The suction frame of a glass lifter is a ladder, and we need its rungs. Two rails of 50.8 mm square tube run side by side, with their centres at x = ±125. The rungs join them flush, top and bottom.

Four of the six rungs carry a suction pad at x = 0, which pulls or pushes with up to 3.2 kN square to the frame. The pad's seat stays 0.5 mm clear of the rung's top. Under it a boss of 23.5 mm diameter reaches to 47.8 mm below the rung's top and ends in a shoulder, and from there an M16 stud runs on to 74.8 mm, for a nut below. Pads are changed on site, so the nut will be tightened hard.

The other two tie the rails, and one of them has a hand bar of 31.8 mm tube welded under it at x = 0. They should be the same piece. Outdoor use. 900 a year.

Flush joints ask for the rails' own section, so I saw 50.8 mm square S355 tube to 199.2 mm, the gap between the rails. Square cuts need no fitting before welding.

The nut decides the holes. A stud clamped across both walls would squash the tube. So the top wall gets a 24 mm hole that lets the boss through, and the bottom wall a 17.5 mm hole for the M16 stud alone. With a 3 mm wall the boss's shoulder lands on the inside of the bottom wall while the seat is still 0.5 mm clear of the top, and the nut clamps only that wall.

Taken as resting freely on the rails, the rung bends with 3.2 x 0.199 / 4 = 0.16 kN m. With both holes taken off, the modulus is about 5,000 mm3, so the stress is about 32 MPa.

The bottom wall works harder, as it alone takes the pad's force across the 44.8 mm between the side walls. Taken as a disc of that diameter, loaded by the stiff 23.5 mm boss, it is stressed to 0.37 x 3200 / 3² = 130 MPa with its rim clamped, and to 0.69 x 3200 / 3² = 245 MPa with its rim resting freely. The truth lies between, and S355 yields at 355 MPa.

Both holes are cut in every rung, also where no pad sits, which keeps it to one piece. The hand bar is wider than the lower hole, so its weld runs round it. But no pad fills the top hole on that rung, and if it were left open, rain would run through both holes into the bar, whose far end is plugged. So I have a plastic plug, made for a 24 mm hole in a 3 mm wall, pressed in there after painting. It is a bought part for one rung in six, 150 a year, and the model below shows the rung without it.

The part in CadQuery (millimetres):

```python
"""Frame rung."""

import cadquery as cq

CLEAR = {3: 3.4, 4: 4.5, 5: 5.5, 6: 6.6, 8: 9, 10: 11, 12: 13.5, 16: 17.5}
RAIL = 50.8
RAIL_WALL = 3
RAIL_X = 125
PAD_BOSS = 23.5


def box_section(w, h, wall, length, corner=None):
    corner = corner or 2 * wall
    outer = cq.Workplane("XY").box(length, w, h).edges("|X").fillet(corner)
    inner = cq.Workplane("XY").box(length, w - 2 * wall, h - 2 * wall).edges("|X").fillet(corner - wall)
    return outer.cut(inner)


x0 = RAIL / 2 - RAIL_X
x1 = RAIL_X - RAIL / 2
pad = 0

result = (
    box_section(RAIL, RAIL, RAIL_WALL, x1 - x0)
    .copyWorkplane(cq.Workplane("XY", origin=(0, 0, RAIL / 2)))
    .pushPoints([(pad, 0)])
    .cboreHole(CLEAR[16], PAD_BOSS + 0.5, RAIL / 2)  # over the hand bar, a plastic plug closes it after painting
)
```
